Design the middle gear of a small toy gearbox: driven by one gear, it drives the next, and steps the speed down by 2.6 on each side. Module 0.5, 20° teeth.

Heights are from the gearbox plate. The gear turns freely on a fixed 2 mm steel shaft, between a boss that ends at 3.2 and the lid's roof, which lies over part of the gear at 9.6. The face of another wheel lies over it at 9.8. The pinion that drives it has 10 teeth, shifted by +0.35, from 7.0 to 9.8. The wheel that it drives has 26 teeth, shifted by −0.35, from 3.7 to 6.1. Both are nylon, and both centre distances are 9.0 mm. Round the driven wheel's shaft a boss 3.9 mm wide hangs down to height 6.3.

It runs greased at about 1,000 rpm and bears 11 mN m when the motor stalls. 400,000 a year, and it should be quiet.

A centre distance of 9 mm at module 0.5 means 36 teeth a pair. The gear therefore has a 26-tooth wheel for its driver and a 10-tooth pinion for the next wheel, in one piece.

Acetal runs well against the two nylon gears, since unlike plastics wear less on each other, and moulding gives the teeth at no extra cost.

Ten teeth would be undercut at the root, so the pinion is shifted by +0.35 and the wheel by −0.35, which keeps the centre distance. The wheel's tips then reach 6.8 mm and pass the neighbouring boss by 0.2.

The pinion spans 3.4 to 7.2 and the wheel 7.2 to 9.4, so the driven wheel is covered over its full width. At stall the pinion's teeth bear 11 / 2.5 = 4.4 N, little for acetal. The bore is 2.1, with a lead-in at the pinion end.

CAD program (CadQuery, mm):

```python
"""Second gear."""

import math
import cadquery as cq


def polar(centre, radius, angle):
    return centre[0] + radius * math.cos(math.radians(angle)), centre[1] + radius * math.sin(math.radians(angle))


LEAD_IN = 0.2  # chamfer at the bore's mouth
MODULE, SHIFT, BACKLASH = 0.5, 0.35, 0.08
STAGES = ((8, 28), (10, 26), (10, 26), (10, 25))
SHAFT_D = 2
PINION_Z = ((9.4, 13.4), (7, 9.8), (3.4, 7.2), (0.2, 3.7))
WHEEL_Z = ((9.8, 12.2), (7.2, 9.4), (3.7, 6.1), (0.3, 3.3))


def gear_teeth(teeth, shift, z0, z1):
    """An involute gear with a tooth on +X."""
    pitch, angle = MODULE * teeth / 2, math.radians(20)
    base, root, tip = pitch * math.cos(angle), pitch - MODULE * (1.25 - shift), pitch + MODULE * (1 + shift - 0.1 * (shift > 0))
    involute = lambda a: math.tan(a) - a
    thick = MODULE * (math.pi / 2 + 2 * shift * math.tan(angle)) - BACKLASH / 2
    half = lambda r: math.degrees(thick / (2 * pitch) + involute(angle) - involute(math.acos(min(base / r, 1))))
    step = 360 / teeth
    outline = cq.Workplane("XY", origin=(0, 0, z0)).moveTo(*polar((0, 0), root, -half(root)))
    for k in range(teeth):
        middle = step * k
        rising, falling = ([polar((0, 0), r, middle + way * half(r)) for r in (base, (base + tip) / 2, tip)] for way in (-1, 1))
        outline = (
            outline.lineTo(*rising[0])
            .threePointArc(rising[1], rising[2])
            .lineTo(*falling[2])
            .threePointArc(falling[1], falling[0])
            .lineTo(*polar((0, 0), root, middle + half(root)))
            .lineTo(*polar((0, 0), root, middle + step - half(root)))
        )
    return outline.close().extrude(z1 - z0)


number = 2

wheel = gear_teeth(STAGES[number - 1][1], -SHIFT, *WHEEL_Z[number - 1])
pinion = gear_teeth(STAGES[number][0], SHIFT, *PINION_Z[number])

# Gears 0 and 4, at the ends of the train, are pressed on their shafts; those between, such as this one, run free.
bore_d = SHAFT_D + 0.1
result = (
    wheel.union(pinion)
    .faces("<Z")
    .workplane(origin=(0, 0, 0))
    .cskHole(bore_d, bore_d + 2 * LEAD_IN, 90)
)
```
